- This pin links a gripper's bronze drive nut to a forked steel lever, and must also keep the lever from coming off sideways.
- Measured from the nut's side face: the lever occupies 0.2 to 4.2 mm, and a fixed wall stands at 5.3 mm.
- The nut has a reamed 3.00 mm hole, 12 mm deep and open at both ends.
- The lever's slot is 3.05 mm wide; its steel is about 30 HRC.
- The lever swings ±32.5° and slides about 3 mm along the pin's side and back in each stroke.
- Side load from the lever: up to 290 N.
- It is never taken out in service.
- Make 1,200 a year. Light grease, coolant mist.

With only 1.1 mm between lever and wall, a clip or nut has no room, so the pin gets a head 0.7 mm thick. The head sits 4.25 mm from the nut, leaving the lever 0.05 mm free, and clears the wall by 0.35 mm. At 5 mm across it overlaps the 3.05 mm slot by about 1 mm a side.

The shank is 3.02 mm: a 0.02 mm press in the nut and 0.03 mm of play in the fork. Of its 12 mm, 7.75 mm is held in the bronze.

At 290 N, acting 2.2 mm from the nut, bending is 638 N mm over 2.7 mm³, about 236 MPa. The sliding line contact is harder on it, so I turn it from 42CrMo4, then harden and grind it. The far end has a 0.4 mm chamfer to start the press.

The part in build123d (millimetres):

```python
"""Lever pin. Its head keeps the lever on the nut. The head's underside is z = 0, 4.25 mm out from the nut's side face, and +z runs into the nut."""

from build123d import *

EDGE = 0.4
PRESS = 0.01
NUT_PIN_D = 3
LEVER_T = 4
LEVER_PIN_HEAD = (5, 0.7)


def half_section(*points):
    """The section of a turned piece from (r, z) corners; a third number chamfers that corner."""
    outline = []
    for k, p in enumerate(points):
        here = Vector(p[0], 0, p[1])
        beside = [Vector(q[0], 0, q[1]) for q in (points[k - 1], points[(k + 1) % len(points)])]
        outline += [here + (q - here).normalized() * p[2] for q in beside] if len(p) > 2 else [here]
    return Face(Wire.make_polygon(outline))


stock = 0

r, (head, thick), length = NUT_PIN_D / 2 + PRESS + stock, LEVER_PIN_HEAD, LEVER_T + 8
with BuildPart() as pin:
    revolve(half_section((0, -thick), (head / 2, -thick), (head / 2, 0), (r, 0), (r, length, EDGE), (0, length)), Axis.Z)

result = pin.part
```
